The lifting handle of a pool robot has hollow arms that are open on their outer side, and this part closes one of them. Take the handle's pivot line as z 0, its mid-plane as y 0 and x outward from the robot's middle (mm). The arm's mouth lies at x 202; it is 35 wide, rounded about the pivot, and widens above z 170 into a pod with a float. The float's outer face shows through the cover at x 219.3, within corners at (y ±12, z 181), (±64, 227.5), (±46, 249) and (0, 256), and the pod's top stays open over y ±50. ST4.2 screws enter along x at z 0 and z 161, where posts inside the arm end level with its mouth; the lower screw also draws the pivot pin into the arm. Sun, pool water and knocks on the pool's edge. Yearly need: 80,000.

It is a shallow shell, so it is moulded in ASA with a 2.3 wall and pulled straight off along x. ASA keeps its strength in the sun.

The rim follows the arm's mouth and the pod. The face lies at x 211.5 along the lower arm and steps out to 219 higher up, to stand level with the float. An opening 0.5 larger than the float's face lets it show while the wall round it keeps the float in. Above z 240 the cover is cut away over y ±50, as the pod is.

At each screw a 13.4 boss reaches down to the arm, so tightening clamps solid plastic and does not bend the shell. The heads sink into 8.8 wells and bear on 2.5 of material, clear of knocks.

The part in CadQuery (millimetres):

```python
"""Arm cover, drawn with the handle's pivot line at z 216: take 216 off for heights from the pivot."""

import math
import cadquery as cq

CLEAR = 4.5
HANDLE_Z = 216
POD_X = (72, 202)
ARM_HALF = 17.5
ARM_FACE_X = (211.5, 219)
ARM_SCREW_Z = 377
HEART = [(12.5, 387.5, 6), (68, 443, 20), (47, 466, 10), (0, 473, 140)]
CAP_FACE = [(12, 397, 5), (64, 443.5, 17), (46, 465, 10), (0, 472, 140)]
POD_WALL = 3.5
LIP_Y = 50


def symmetric(half):
    """A whole outline from its right half, listed upward."""
    return [*half, *[(-u, v, r) for u, v, r in half[::-1] if u]]


def around(corners):
    """Each corner with the directions in and out of it."""
    points = [cq.Vector(u, v) for u, v, _ in corners]
    return [
        (p, (p - points[k - 1]).normalized(), (points[(k + 1) % len(points)] - p).normalized(), corners[k][2])
        for k, p in enumerate(points)
    ]


def grown(corners, by):
    """An anticlockwise outline, offset outward."""
    moved = []
    for p, a, b, r in around(corners):
        q = p + cq.Vector(a.y + b.y, -a.x - b.x) * (by / (1 + a.dot(b)))
        moved.append((q.x, q.y, r and max(r + by * math.copysign(1, a.cross(b).z), 0.3)))
    return moved


def sketch(plane, corners, offset=0):
    """A closed outline of (u, v, corner radius) on a workplane."""
    arcs = []
    for p, a, b, r in around(corners):
        if r:
            half = math.acos(max(min(a.dot(b), 1), -1)) / 2
            run = r * math.tan(half)
            middle = p + (b - a).normalized() * (r * (1 / math.cos(half) - 1))
            arcs.append((p - a * run, middle, p + b * run))
        else:
            arcs.append((p, p))
    path = cq.Workplane(plane).workplane(offset=offset).moveTo(arcs[-1][-1].x, arcs[-1][-1].y)
    for arc in arcs:
        path = path.lineTo(arc[0].x, arc[0].y)
        if len(arc) == 3:
            path = path.threePointArc((arc[1].x, arc[1].y), (arc[2].x, arc[2].y))
    return path.close()


def cone(z, d, start, end, draft):
    """A round boss along x that narrows toward its end by the draft angle."""
    length = abs(end - start)
    tip = d / 2 - length * math.tan(math.radians(draft))
    direction = cq.Vector(math.copysign(1, end - start), 0, 0)
    return cq.Workplane(obj=cq.Solid.makeCone(d / 2, tip, length, cq.Vector(start, 0, z), direction))


def arm_cover_outline():
    pod = grown(symmetric(HEART), POD_WALL)
    return symmetric([
        (ARM_HALF, HANDLE_Z - ARM_HALF, ARM_HALF - 0.2),
        (ARM_HALF, pod[0][1] + ARM_HALF - pod[0][0], 10),
        *pod[1:len(HEART)],
    ])


def arm_cover_shell(inset):
    outline, (low, high), start = arm_cover_outline(), ARM_FACE_X, POD_X[1] - (inset > 0)
    step = [
        (low - inset, 180, 0),
        (230, 180, 0),
        (230, 300, 0),
        (high + 3 - inset, 291 + inset / 2, 0),
        (low - inset, 272 + inset / 2, 12),
    ]
    levels = [
        (0, start),
        (0.25, high - 3.5 - inset / 2),
        (1, high - 1.2 - inset),
        (3, high - inset),
    ]
    wires = [sketch("YZ", grown(outline, -inset - fall), x).val() for fall, x in levels]
    body = cq.Workplane(obj=cq.Solid.makeLoft(wires, True))
    return body.cut(sketch("XZ", step).extrude(30, both=True))


seam = POD_X[1]
cover = arm_cover_shell(0).cut(arm_cover_shell(2.3))

for z, face in zip((HANDLE_Z, ARM_SCREW_Z), ARM_FACE_X):
    cover = (
        cover.union(cone(z, 13.4, face - 2, seam, 0.6))
        .cut(cone(z, 8.8, face + 1, seam + 2.5, 1))
        .cut(cq.Workplane("YZ", origin=(seam - 1, 0, z)).circle(CLEAR / 2).extrude(4))
    )

cap = sketch("YZ", grown(symmetric(CAP_FACE), 0.5), ARM_FACE_X[1] - 5).extrude(6)
arm_cover_gap = (
    cq.Workplane("YZ", origin=(seam - 1, 0, (456 + 490) / 2))
    .rect(2 * LIP_Y, 490 - 456)
    .extrude(ARM_FACE_X[1] + 1 - (seam - 1), taper=0.6)
)

result = cover.cut(cap).cut(arm_cover_gap)
```
